This suspension arm carries one drive wheel and its motor. Datum: the wheel axis in the arm's wheel-side face; depths run inward.

- Wheel side: reducer, 80 pilot 5 long, eight M6 screws on a 112 circle.
- Inner side, 110 ahead: motor on a sliding plate, four M8 screws at 54 x 102.
- Between them a 15 wide belt, mid-depth 29.5, on pulleys with 50 flanges. A cover on the inner side takes three M4 screws: one 41 behind the axle, two 50 ahead, 41 above and below it.
- Pivot: 30 pin, 185 behind, in a fork with 49.2 between its bush flanges; shims of 1 to 4 fill each side. An M10 set screw through the arm's nose, at mid-depth, holds the pin by its groove; its lock nut seats 26 behind the pivot.
- Spring seat: 65 across, with a 12 x 8 spigot, over the axle at depth 34, 60 up.
- Travel stop: fixed 25 sleeve, 115 behind and 105 up, inside a rubber ring of 55 outside. Travel is 3.4° down, 4.8° up.
- Another motor's brake, 70 across, crosses the arm's plane 110 behind at axle height, and moves 11 up or down.

Worst wheel load 13.7 kN, 74 outside the spring. 60 a year.

The brake stands between wheel and pivot, so the arm has to go over it. An opening 82 mm wide and 50 mm high above the axle line leaves 6 mm at the brake's sides, and about 4 mm above it at full relative travel.

At 60 a year I flame-cut the outline from 45 mm S355 plate, grind it to 44 and machine the rest. That thickness leaves about 2.5 mm a side for shims in the fork.

The spring takes the vertical load straight from the wheel. The bridge over the arch is left mainly with the twist, 13.7 kN x 74 mm = 1.0 kNm. Between arch and stop bore it is 26.6 x 44 mm, which gives about 137 MPa of shear.

A pocket 27 mm deep and 60 mm wide houses the belt, 5 mm clear of the flanges. Its 17 mm floor still takes the reducer's M6 holes, drilled 14 deep. The stop's ear grows out of the bridge, with 9.5 mm of wall round the rubber ring.

The model, in FreeCAD:

```python
"""Arched arm. Its motor lies beyond the axle, and it arches over the brake of the other arm's motor to a pivot in line with that arm's."""

import math

import FreeCAD as App
import Part
from FreeCAD import Vector


def grid(pitch_x, pitch_y, x=0, y=0):
    return [(x + i * pitch_x / 2, y + j * pitch_y / 2) for i, j in ((1, 1), (-1, 1), (-1, -1), (1, -1))]


def bolt_circle(diameter, count, start=0):
    angles = [math.radians(start + 360 * k / count) for k in range(count)]
    return [(diameter / 2 * math.cos(a), diameter / 2 * math.sin(a)) for a in angles]


TAP_DRILL = {3: 2.5, 4: 3.3, 5: 4.2, 6: 5, 8: 6.8, 10: 8.5, 12: 10.2, 16: 14, 20: 17.5}
LEAD_IN = 0.5
ARM_Y, ARM_T, ARM_R, ARM_TOP = 110, 44, 63, 60
PIVOT_X = 185
PIN_D = 30
STOP_AT = (115, 105)
STOP_BORE = 55
STOP_RING_BORE = 43
EAR_R = 37
SLEEVE_D = 25
SLEEVE_PLAY = 0.1
ARM_SWING = math.degrees((STOP_RING_BORE - SLEEVE_D + SLEEVE_PLAY) / math.dist(STOP_AT, (PIVOT_X, 0)))
ARM_DROOP = 3.4  # 11 mm down from the empty ride height, which leaves 15 up
STOP_RING_AT = tuple(round(v, 2) for v in Vector(PIVOT_X, 0, 0) + App.Rotation(Vector(0, 0, 1), ARM_SWING / 2 - ARM_DROOP).multVec(Vector(STOP_AT[0] - PIVOT_X, STOP_AT[1], 0)))[:2]
ARCH_R, ARCH_TOP, ARCH_ROOT, ARM_TAIL = 41, 50, 42, 155
SPRING_Y = 76
SEAT_SPIGOT = (12, 8)
MOTOR_X = 110
MOTOR_PLATE_HOLES = grid(54, 102)
BELT_CASE_R, BELT_CASE_DEPTH, INPUT_HOLE = 30, 27, 56
COVER_HOLES = [(-41, 0), (50, 41), (50, -41)]
REDUCER_PILOT = (80, 5)
REDUCER_HOLES = bolt_circle(112, 8, 22.5)
ARM_NOSE, PIN_SCREW = 26, (10, 20)  # from the pivot to the seat of the pin screw's nut
UP, DOWN = Vector(0, 0, 1), Vector(0, 0, -1)


def outline(*corners):
    """A face through corners (x, y, radius), rounded."""
    points = [Vector(x, y, 0) for x, y, radius in corners]
    arcs = []
    for i, (x, y, radius) in enumerate(corners):
        corner = points[i]
        back = (points[i - 1] - corner).normalize()
        ahead = (points[(i + 1) % len(points)] - corner).normalize()
        half = back.getAngle(ahead) / 2
        reach = radius / math.tan(half)
        middle = corner + (back + ahead).normalize() * (radius / math.sin(half) - radius)
        arcs.append((corner + back * reach, middle, corner + ahead * reach))
    edges = []
    for i, arc in enumerate(arcs):
        edges.append(Part.LineSegment(arcs[i - 1][2], arc[0]).toShape())
        edges.append(Part.Arc(*arc).toShape())
    return Part.Face(Part.Wire(edges))


def slot(length, radius):
    """A face around the origin and (length, 0)."""
    return Part.Face(Part.Wire([
        Part.LineSegment(Vector(0, -radius, 0), Vector(length, -radius, 0)).toShape(),
        Part.Arc(Vector(length, -radius, 0), Vector(length + radius, 0, 0), Vector(length, radius, 0)).toShape(),
        Part.LineSegment(Vector(length, radius, 0), Vector(0, radius, 0)).toShape(),
        Part.Arc(Vector(0, radius, 0), Vector(-radius, 0, 0), Vector(0, -radius, 0)).toShape(),
    ]))


def lead_in(diameter, at, into):
    """The chamfer at the mouth of a bore."""
    return Part.makeCone(diameter / 2 + LEAD_IN, diameter / 2, LEAD_IN, at, into)


ARM_PLATE_HOLES = [(MOTOR_X + x, y) for x, y in MOTOR_PLATE_HOLES]
ARM_THREADS = {4: (8, 11), 6: (10, 14), 8: (16, ARM_T)}  # depth of thread and of drill
SEAT_Z = ARM_Y - SPRING_Y


def threaded_hole(size, at, into):
    thread, drill = ARM_THREADS[size]
    return [Part.makeCylinder(TAP_DRILL[size] / 2, drill, at, into), Part.makeCylinder(size / 2, thread, at, into)]


def arm_hinge(side):
    """An arm's outline from its pivot's nose over the ear; side is 1 where the pivot lies beyond the motor, and -1 where it lies opposite."""
    (x, y), nose = STOP_RING_AT, PIVOT_X + ARM_NOSE
    return [(side * nose, ARM_NOSE - 8, 24), (side * (x + EAR_R), y - 10, 30), (side * (x + EAR_R), y + EAR_R, EAR_R - 1), (side * (x - EAR_R), y + EAR_R, EAR_R - 1)]


def wheel_arm(corners, side):
    """Origin on the axle in the wheel-side face; the belt case opens toward +Z."""
    pilot, pivot = REDUCER_PILOT[0] / 2, (side * PIVOT_X, 0)
    arm = outline(*corners).extrude(Vector(0, 0, ARM_T))

    belt_case = slot(MOTOR_X, BELT_CASE_R).extrude(Vector(0, 0, BELT_CASE_DEPTH))
    belt_case.translate(Vector(0, 0, ARM_T - BELT_CASE_DEPTH))
    cuts = [belt_case, Part.makeCylinder(INPUT_HOLE / 2, ARM_T)]

    for size, (x, y) in ((PIN_D, pivot), (STOP_BORE, (side * STOP_RING_AT[0], STOP_RING_AT[1]))):
        cuts.append(Part.makeCylinder(size / 2, ARM_T + 2, Vector(x, y, -1)))
        cuts.append(lead_in(size, Vector(x, y, ARM_T), DOWN))
    for size, spots in ((8, ARM_PLATE_HOLES), (4, COVER_HOLES)):
        for x, y in spots:
            cuts += threaded_hole(size, Vector(x, y, ARM_T), DOWN)

    cuts.append(Part.makeCylinder(pilot, REDUCER_PILOT[1] + 1))
    cuts.append(lead_in(REDUCER_PILOT[0], Vector(0, 0, 0), UP))
    cuts.append(lead_in(PIN_D, Vector(*pivot, 0), UP))
    for x, y in REDUCER_HOLES:
        cuts += threaded_hole(6, Vector(x, y, 0), UP)

    cuts.append(Part.makeCylinder(SEAT_SPIGOT[0] / 2, SEAT_SPIGOT[1] + 2, Vector(0, ARM_TOP, SEAT_Z), Vector(0, -1, 0)))
    cuts.append(Part.makeCylinder(PIN_SCREW[0] / 2, ARM_NOSE, Vector(side * (PIVOT_X + ARM_NOSE), 0, ARM_T / 2), Vector(-side, 0, 0)))

    for tool in cuts:
        arm = arm.cut(tool)
    return arm.removeSplitter()


near_wall, far_wall = ARCH_R - MOTOR_X, -ARCH_R - MOTOR_X

result = wheel_arm([(ARM_TAIL, ARM_TOP, 10), (ARM_TAIL, -ARM_R, 10), (near_wall, -ARM_R, ARM_R - 1), (near_wall, ARCH_TOP, ARCH_R - 1), (far_wall, ARCH_TOP, ARCH_R - 1),
                  (far_wall, -ARM_NOSE, 10), (-PIVOT_X - ARM_NOSE, -ARM_NOSE, 20), *arm_hinge(-1), (EAR_R - STOP_RING_AT[0], STOP_RING_AT[1] - 10, 10), (-ARCH_ROOT, ARM_TOP, 20)], -1)
Part.show(result)
```
